- Ends the ring-shaped magnet stack that an air slide's carriage is dragged by. It centres the stack on the tube, passes on its thrust and houses a wiper.
- Datum: the outer face of the last steel yoke, 18.2 mm bore by 24.9 outside; distances run away from the stack.
- Round it: a sleeve of 25 mm bore that ends at 7.25 mm. Through it: the 17.6 mm tube, which it must not touch.
- A split plastic bearing ring, 17.7 × 20 × 3 mm, belongs next to the yoke.
- The wiper's heel, 23.1 mm across and 2.4 wide, belongs at the outer end.
- A steel shim, 20 × 27.8 mm, covers the outer end and takes the thrust, up to 185 N. The sleeve must not carry it.
- Strong magnetic field, which the part must not divert.
- Quantity: 6,000 a year.

Steel beside the last yoke would lead flux away from the tube, so the part is aluminium. It is turned from bar, with the outside and the bearing ring's seat cut in one chucking, since any runout between them moves the magnets toward the tube.

The outside is 24.95 mm, 0.025 mm a side in the sleeve. At 7.5 mm long it stands 0.25 mm proud of the sleeve, so the shim bears on this part.

The inner seat is 20 mm across and 3.5 deep, which gives the 3 mm ring end play. The outer seat, 23 mm across and 2.5 deep, takes the wiper's 2.4 mm heel without squeezing it endwise. A 1.5 mm web parts them, and its 18.4 mm bore clears the tube by 0.4 mm a side.

The thrust leaves through the rim round the wiper, about 50 mm² inside its chamfer: 185 / 50 = 3.7 MPa.

The model, in CadQuery:

```python
"""Holder."""

import cadquery as cq

slip = 0.05
edge = 0.3
sleeve_bore = 25
holder_d, holder_l, holder_bore = sleeve_bore - slip, 7.5, 18.4
band_seat, band_room = 20, 3.5
wiper_d = 23
wiper_z = 5

result = (
    cq.Workplane("XY")
    .circle(holder_d / 2)
    .extrude(holder_l)
    .edges("%CIRCLE")
    .chamfer(edge)
    .faces("<Z")
    .workplane()
    .cboreHole(holder_bore, band_seat, band_room)
    .faces(">Z")
    .workplane()
    .hole(wiper_d, holder_l - wiper_z)
)
```
